Hands must not reach the ram and the two lifting chains at the back of a pallet stacker. Design the fixed guard that covers them while the forks pass up and down on either side.

It seats on two faces in the plane y = 0: the frame's foot, z = 15 to 35 above the floor, and the mast's top bar, z = 1,225 to 1,235. Each has M5 threads at x = ±72, at z = 25 and z = 1,230. The chains reach out to x = ±72. The forks' inner flanks run at x = ±90, and their heel plates reach in to x = ±76 from y = 23 on. In front of the guard, the moving carriage has its nearest face at y = -10. Behind it, pallets stop at y = 35. Assume a person leans on it halfway up with 250 N; it may not touch the carriage. It is taken off to adjust the chains. Indoor use, 1,000 a year.

Between its screws the guard spans 1,205 mm with nothing behind it, and the carriage passes 10 mm away. A flat 3 mm sheet of this width would bend by over 100 mm under 250 N.

So the sheet has a raised middle. Four folds lift a crown 17 mm toward the load, which raises the stiffness some eighty times: the same push then bends it by about 1.3 mm. The crown's outer face is at y = 20 and stays 15 mm short of the pallet.

The width is 170 mm. That covers the chains and leaves 5 mm to each fork. The sheet has no openings, because fingers would reach the chains through them. Left open, the crown's ends would be gaps 17 mm deep and at least 76 mm wide. Fingers would fit in at the top, and the carriage rises to 55 mm below that edge. So a 3 mm plate, 16 mm deep, closes each end of the crown, welded in before coating. It stops 1 mm short of the frame's faces, so that the guard still seats on its flanges.

Nor does the guard alone keep hands out. On either side the mast stays open for the forks, from x = 85 to x = 215. Through these 130 mm, above or below the carriage, a hand reaches round the guard to the chains. No fixed sheet can close the forks' way, so this is asked of the designer of the truck's safety scanners: the lift must be at a standstill before anyone stands within 1,200 mm of it, the reach of a person who leans in. At a walking speed of 1.6 m/s, their field must begin another 160 mm further out for each tenth of a second between a person's step into it and the lift's standstill, the scanners' own response included.

It is laser-cut S355, folded at an inside radius of 6 mm, twice the thickness, and powder coated. The four holes are 6.6 mm for M5 screws, to take up the tolerance between the frame's foot and the mast's top.

The model, in CadQuery:

```python
"""Mast guard. Covers ram and chains between the forks. It has no openings, and its raised middle, closed at both ends, keeps it stiff and clear of the carriage."""

import math

import cadquery as cq

SKIN_HOLE = 6.6
HEAVY, LIGHT = 20, 10  # plate thicknesses
BASE_Z = 15
MAST_TOP = 1225
GUARD_T, GUARD_BEND, GUARD_HALF, GUARD_CROWN, GUARD_RISE, GUARD_SCREW_X = 3, 6, 85, 38, 17, 72
END_GAP = 1  # from the plates in the crown's ends to the frame's faces
SIDES = (1, -1)


def both(*points):
    """The points, and their images on the left."""
    return [(side * x, *rest) for side in SIDES for x, *rest in points]


def bends_at(*heights):
    """Picks the edges at those y, except the sheet's outer corners."""
    return lambda edge: abs(edge.Center().x) < GUARD_SCREW_X and any(
        abs(edge.Center().y - y) < 1e-3 for y in heights
    )


GUARD_SCREWS = both((GUARD_SCREW_X, BASE_Z + HEAVY / 2), (GUARD_SCREW_X, MAST_TOP + LIGHT / 2))

guard_top = MAST_TOP + 1.5 * LIGHT
miter = GUARD_T * math.tan(math.radians(22.5))  # the crown's flanks slope at 45 degrees
half = [(GUARD_CROWN, GUARD_RISE), (GUARD_CROWN + GUARD_RISE, 0), (GUARD_HALF, 0)]
far_half = [
    (GUARD_HALF, GUARD_T),
    (GUARD_CROWN + GUARD_RISE + miter, GUARD_T),
    (GUARD_CROWN + miter, GUARD_RISE + GUARD_T),
]
right = [*half, *far_half]

guard = (
    cq.Workplane("XY", origin=(0, 0, BASE_Z))
    .polyline([*right, *[(-x, y) for x, y in reversed(right)]])
    .close()
    .extrude(guard_top - BASE_Z)
)
guard = guard.edges("|Z").filter(bends_at(GUARD_T, GUARD_RISE)).fillet(GUARD_BEND)
guard = guard.edges("|Z").filter(bends_at(0, GUARD_RISE + GUARD_T)).fillet(GUARD_BEND + GUARD_T)

for z in (BASE_Z, guard_top - GUARD_T):  # a plate closes each end of the crown; its edges run into the sheet, as the weld does
    plate = (
        cq.Workplane("XY", origin=(0, END_GAP, z))
        .polyline([
            (GUARD_CROWN + GUARD_RISE, 0),
            (GUARD_CROWN, GUARD_RISE),
            (-GUARD_CROWN, GUARD_RISE),
            (-GUARD_CROWN - GUARD_RISE, 0),
        ])
        .close()
        .extrude(GUARD_T)
    )
    guard = guard.union(plate)

screw_holes = cq.Workplane("XZ").pushPoints(GUARD_SCREWS).circle(SKIN_HOLE / 2).extrude(-GUARD_T)
guard = guard.cut(screw_holes)

result = guard
```
